Fitters reach a robot's motor drivers through this lid, and must get it off with the deck and the laser scanner in place. From the floor between the drive wheels, x ahead and y left in mm, it completes the front shell's top at 180 and its sloping shoulder from x 88 to the nose at 445; the deck hangs at 238, the scanner's 56 mm square neck stands at x 392, and a raised collar, 238 to each side at x 112 and narrowing to 68 at x 318, bounds it inside. The shell offers a 3 mm deep ledge and M4 inserts at (112, ±260) and (347, ±259), and 500 lids are needed a year, for indoor use and frequent handling.

With 58 mm under the deck and a scanner through its middle, the lid can't lift off; it has to slide forward. Its shape follows from that.

It is a U that wraps the collar. Because the collar narrows toward the nose, the inner edge, which stands 1.5 mm off it, comes free at once. Behind the scanner a slot 60 mm wide runs back to the collar, so the neck passes out through it with 2 mm on each side.

Ahead of the scanner only a strip of about 20 mm joins the two wings. An apron down the nose to 133 mm stiffens it.

I mould it in ABS, 3 mm thick, to lie flush with the shell and take the same paint. Four 4.5 mm holes take the screws. The inner rim has a 1 mm chamfer, so it seats past the radius in the ledge's corner.

The model, in build123d:

```python
"""Service lid. It is open behind the scanner, so it draws off forward from under the deck. Its inner edge is chamfered, clear of the rebate's radius."""

from math import asin, atan2, cos, degrees, hypot, radians, sin, tan
from build123d import *

HALF_WIDTH, NOSE_X, CORNER_R, END_R = 305, 445, 95, 700
WALL, DRAFT = 3, 1.5
SHUT_OFF = 3  # the lean of the openings' edges, along which the moulds' halves shut on each other
INSIDE_R = WALL / 2
RIM_Z, TOP_Z, COLLAR_Z = 54, 180, 214
SHOULDER_Z, SHOULDER_IN = 147, 23  # the broad chamfer of the front shell
SEAM, LID_X, LID_NOSE = [(130, 170), (165, 156)], 88, (133, 133)  # the service lid's edge along the shoulder, its rear end, its half width and lower edge on the nose
LID_COLLAR = 1.5
LID_SCREW = (112, 260)
LID_SCREW_IN = 35
NOSE_HALF = 125
COLLAR = [(112, 238), (188, 210), (318, 68)]
COLLAR_TAB_X = 286
SEAM_PLAY = 0.5
SCANNER_X = 392
SCANNER_BASE = 56
CLEARANCE = {3: 3.4, 4: 4.5, 5: 5.5, 6: 6.6, 8: 9}
SIDES = (1, -1)


def lean(height, angle=DRAFT):
    """What a drafted wall gives way over that height."""
    return height * tan(radians(angle))


def polar(radius, angle, about=(0, 0)):
    return about[0] + radius * cos(radians(angle)), about[1] + radius * sin(radians(angle))


def corner_of(half=HALF_WIDTH, nose=NOSE_X, corner=CORNER_R):
    """The centre of the left corner of a plan, and the angle at which the bowed end meets it."""
    angle = asin((half - corner) / (END_R - corner))
    return (nose - END_R + (END_R - corner) * cos(angle), half - corner), degrees(angle)


CORNER, END_ANGLE = corner_of()
CORNER_TURN = (90 + END_ANGLE) / 2  # the way that the middle of the left corner looks


def outline(inset, start, half=HALF_WIDTH, nose=NOSE_X, corner=CORNER_R):
    """Half a plan, from the left side at x = start round the end to the right side."""
    (cx, cy), angle = corner_of(half, nose, corner)
    with BuildLine() as line:
        Line((start, half - inset), (cx, half - inset))
        CenterArc((cx, cy), corner - inset, 90, angle - 90)
        CenterArc((nose - END_R, 0), END_R - inset, angle, -2 * angle)
        CenterArc((cx, -cy), corner - inset, -angle, angle - 90)
        Line((cx, inset - half), (start, inset - half))
    return line.wire()


def plan(inset, start=-20, **sizes):
    rim = outline(inset, start, **sizes)
    return Face(Wire([*rim.edges(), Edge.make_line(rim @ 1, rim @ 0)]))


def stacked(sections):
    """A solid with straight flanks through (face, z) sections."""
    return Solid.make_loft([face.outer_wire().moved(Pos(0, 0, z)) for face, z in sections], ruled=True)


def stepped(rows, start=-20):
    """Half a body through (inset, z) rows."""
    return stacked([(plan(inset, start), z) for inset, z in rows])


def flat(points):
    return Face(Wire.make_polygon(points))


def oblong(x0, x1, y0, y1, radius=0):
    with BuildSketch() as sketch:
        with Locations(((x0 + x1) / 2, (y0 + y1) / 2)):
            RectangleRounded(x1 - x0, y1 - y0, radius) if radius else Rectangle(x1 - x0, y1 - y0)
    return sketch.face()


def block(x0, x1, y0, y1, z0, z1):
    return Solid.make_box(x1 - x0, y1 - y0, z1 - z0, Plane((x0, y0, z0)))


def across(points, y0, y1):
    """A side view (x, z), drawn out from y0 to y1."""
    return Solid.extrude(flat([(x, y0, z) for x, z in points]), (0, y1 - y0, 0))


def along(points, x0, x1):
    """An end view (y, z), drawn out from x0 to x1."""
    return Solid.extrude(flat([(x0, y, z) for y, z in points]), (x1 - x0, 0, 0))


def peg(at, diameter, z0, z1, taper=0):
    """An upright round of that diameter at z0, which narrows toward z1 by the taper."""
    base = Plane((*at, z0), z_dir=(0, 0, 1 if z1 > z0 else -1))
    if not taper:
        return Solid.make_cylinder(diameter / 2, abs(z1 - z0), base)
    return Solid.make_cone(diameter / 2, diameter / 2 - lean(abs(z1 - z0), taper), abs(z1 - z0), base)


def shifted(points, distance):
    """An open chain of corners, moved to its left by the distance."""
    normals = [Vector(a[1] - b[1], b[0] - a[0]).normalized() for a, b in zip(points, points[1:])]
    mitres = [(a + b) / (1 + a.dot(b)) for a, b in zip([normals[0], *normals], [*normals, normals[-1]])]
    return [(p[0] + m.X * distance, p[1] + m.Y * distance) for p, m in zip(points, mitres)]


def corners(part, hollow=True, least=70):
    """The edges at which the surface turns by more than so many degrees: the inside corners of a solid, or else its outside ones."""
    sides = {}
    for face in part.faces():
        for edge in face.edges():
            sides.setdefault(edge, []).append((face.normal_at(edge @ 0.5), edge % 0.5))
    turns = {edge: degrees(atan2(a.cross(b).dot(way), a.dot(b))) for edge, found in sides.items() for (a, way), (b, _) in zip(found, found[1:])}
    return ShapeList(edge for edge, turn in turns.items() if (-turn if hollow else turn) > least)


def side_at(z):
    """How far the drafted side stands inside the plan at that height."""
    return lean(z - RIM_Z)


def collar_plan(inset):
    left = [(-20, COLLAR[0][1]), *COLLAR]
    return flat(shifted(left + [(x, -y) for x, y in reversed(left)], -inset))


def crease(part, z):
    """The edges that run round half a body at that height."""
    return [edge for edge in part.edges().filter_by_position(Axis.Z, z - 0.01, z + 0.01) if edge.center().X > 0]


def shoulder(wall):
    """All that lies outside the front shell's broad chamfer, which the nose interrupts."""
    slope = (SHOULDER_IN - side_at(SHOULDER_Z)) / (TOP_Z - SHOULDER_Z)
    rows = [(side_at(SHOULDER_Z) + slope * (z - SHOULDER_Z) + wall * hypot(1, slope), z) for z in (125, TOP_Z + 5)]
    cheek = [(NOSE_HALF - wall + lean(TOP_Z - z, 10), z) for z in (120, TOP_Z + 10)]
    with BuildPart() as part:
        add(block(-10, 500, -350, 350, 130, TOP_Z + 2))
        add(stepped(rows), mode=Mode.SUBTRACT)
        add(along(cheek + [(-y, z) for y, z in reversed(cheek)], 300, 520), mode=Mode.SUBTRACT)
    return part.part


def front_form(wall, play=0, radius=0):
    """The front body without collar and arches, made smaller by a wall all over and by the play at its sides, with that radius round its top and its nose."""
    with BuildPart() as part:
        add(stepped([(side_at(z) + wall + play, z) for z in (RIM_Z - wall, TOP_Z - wall)]))
        add(shoulder(wall + play), mode=Mode.SUBTRACT)
        if radius:
            fillet(corners(part), INSIDE_R)
            cheeks = [edge for edge in corners(part, hollow=False) if edge.center().X > CORNER[0] and SHOULDER_Z < edge.center().Z < SEAM[0][1]]
            fillet(crease(part, TOP_Z - wall) + cheeks, radius)
    return part.part


LID_SCREWS = [(x, side * y) for x, y in (LID_SCREW, polar(CORNER_R - LID_SCREW_IN, CORNER_TURN, CORNER)) for side in SIDES]
SCANNER_HOLE = SCANNER_BASE / 2 + 2


def lid_field(grow):
    """All that lies above the lid's seam."""
    seam = [(x, z - grow) for x, z in ((LID_X - grow, SEAM[0][1]), *SEAM, (500, SEAM[1][1]))]
    half, low = LID_NOSE[0] + grow, LID_NOSE[1] - grow
    nose = [(half + lean(SEAM[1][1] + 5 - low, SHUT_OFF), SEAM[1][1] + 5), (half, low)]
    with BuildPart() as part:
        add(across([*seam, (500, TOP_Z + 2), (LID_X - grow, TOP_Z + 2)], -350, 350))
        add(along(nose + [(-y, z) for y, z in reversed(nose)], 400, 490))
    return part.part


def lid_skin():
    with BuildPart() as part:
        add(front_form(0))
        fillet(corners(part), INSIDE_R)
    return part.part


room = front_form(WALL, radius=INSIDE_R)
with BuildPart() as part:
    add(lid_skin())
    add(room, mode=Mode.SUBTRACT)
    add(lid_field(0), mode=Mode.INTERSECT)
    extrude(collar_plan(-LID_COLLAR), amount=COLLAR_Z, dir=(0, 0, 1), mode=Mode.SUBTRACT)
    rim = [edge for edge in corners(part, hollow=False) if edge.center().Z < SEAM[1][1] or edge.center().X < SCANNER_X]
    chamfer([edge for edge in rim if room.distance_to(edge @ 0.5) < 0.01], INSIDE_R - SEAM_PLAY)
    extrude(oblong(COLLAR_TAB_X, SCANNER_X + SCANNER_HOLE, -SCANNER_HOLE, SCANNER_HOLE, 6), amount=COLLAR_Z, mode=Mode.SUBTRACT)
    add([peg(at, CLEARANCE[4], TOP_Z - WALL, TOP_Z) for at in LID_SCREWS], mode=Mode.SUBTRACT)

result = part.part
```
